- Closes one end of the head rivet of a corkscrew and carries one ear of a lever.
- Datum: the rivet's shoulder, where a 3 mm shank steps down to a 2 mm tenon. The tenon is spread over the washer at assembly.
- A long lever's eye, whose 3.2 mm hole turns on the shank, ends level with the datum and must be kept from moving outward.
- Outside that eye, from 0.1 to 1.1 mm, lies the ear of a second lever, in 1 mm steel sheet. It must turn freely, with about 0.1 mm of end play either way, and must not spread off under a hard grip. Its hole is made to suit.
- The ear presses across the washer with up to 200 N.
- Hands pass over this spot, so little may stand proud of the ear.
- Wine and damp; one per tool, 100,000 a year.

A flat washer over the ear would hold it but stand proud. So the washer goes into the ear: a collar to turn on, then a cone that keeps it there.

The collar is 4 mm across and 0.6 mm high. Above it a 90° cone widens to 4.8 mm. An ear with a 4.2 mm countersunk hole turns on the collar, and the cone overlaps that hole by 0.3 mm all round. The washer is 1 mm thick, so its top stays just below the ear's face.

The bore is 2 mm, a fit on the tenon. The 200 N load bears there with 200 / (2 × 1) = 100 MPa. The inner face seats on the shoulder and reaches past the 3 mm shank to hold the eye.

I have it headed from 430 stainless wire in one blow, with a hollow in each face; the remaining web is pierced out. The shape has no undercut, which suits the die.

The model, in FreeCAD:

```python
"""Washer."""

import FreeCAD as App
import Part
from FreeCAD import Vector

SHEET = 1.0  # both levers
HEAD_TENON_D = 2.0
HEAD_FLANGE_D = 4.8
HEAD_COLLAR_D = 4.0  # under the washer's rim: it bears on the eye, and the ear turns on it

FLANGE = [
    (HEAD_COLLAR_D / 2, 0),
    (HEAD_COLLAR_D / 2, SHEET - (HEAD_FLANGE_D - HEAD_COLLAR_D) / 2),
    (HEAD_FLANGE_D / 2, SHEET),
]
profile = [(HEAD_TENON_D / 2, 0), *FLANGE, (HEAD_TENON_D / 2, SHEET)]

wire = Part.makePolygon([Vector(r, 0, z) for r, z in [*profile, profile[0]]])
result = Part.Face(wire).revolve(Vector(0, 0, 0), Vector(0, 0, 1), 360)
Part.show(result)
```
